- Two of these close the ends of a magnet rotor, 6,000 a year in all. They hold the sheet pack together and give up metal when the rotor is balanced.
- Datum: the rotor's axis and the pack's end face.
- Shaft seat: 22.04 across; a 26 mm collar stops the front plate 3 mm ahead of the pack.
- Rotor core 42 across, with magnets up to 48 and a bandage up to 49.
- The winding head leaves a 52 mm opening round the plate.
- No magnetic short circuit between the magnets' ends.
- 3,000 rpm, up to 130 °C, balance grade G2.5.
- No key or screw may be needed on the shaft.

A steel disc against the magnets' ends would lead their flux round the air gap. Aluminium doesn't, and it drills easily for balancing, so the plate is turned and parted from 6061-T6 bar.

It is 48 across, which covers the magnets' ends and stays 2 mm inside the winding. At 3 mm thick it fills the space between collar and pack. A flat-bottomed 5 mm hole 2 deep at 20 mm radius takes off 39 x 0.0027 x 20 = 2.1 g·mm, a useful step for correction. It needs a flat-ended cutter: the point of a common 118° drill reaches 1.5 further, and would run 0.5 into the pack.

The press fit has to survive heat, since aluminium grows faster than the steel shaft. Over 110 K the bore opens by 11e-6 x 22 x 110 = 0.027 more than the shaft. A bore of 21.97 starts 0.07 tight and still has 0.04 left. One side of the bore has a 0.5 chamfer.

The part in FreeCAD (millimetres):

```python
"""Balance plate; z = 0 is the face away from the pack, and the pack's end face lies at z = 3."""

import FreeCAD as App
import Part
from FreeCAD import Vector

CORE_D = 42
CORE_BORE = 22
MAGNET_T = 3
ROTOR_D = CORE_D + 2 * MAGNET_T
BALANCE_T = 3


def section(outside, bore=None):
    """Half section of a round piece; without a bore it is closed along the axis."""
    bore = bore or [(0, outside[0][1]), (0, outside[-1][1])]
    points = [Vector(d / 2, 0, z) for d, z in [*outside, *bore[::-1]]]
    return Part.Face(Part.makePolygon(points + points[:1]))


BALANCE_OUTSIDE = [(ROTOR_D - 0.6, 0), (ROTOR_D, 0.3), (ROTOR_D, BALANCE_T - 0.3), (ROTOR_D - 0.6, BALANCE_T)]
BALANCE_BORE_D = CORE_BORE - 0.03  # still tight at 130 C
BALANCE_BORE = [(BALANCE_BORE_D + 1, 0), (BALANCE_BORE_D, 0.5), (BALANCE_BORE_D, BALANCE_T)]

plate = section(BALANCE_OUTSIDE, BALANCE_BORE).revolve(Vector(0, 0, 0), Vector(0, 0, 1), 360)

result = plate
Part.show(result)
```
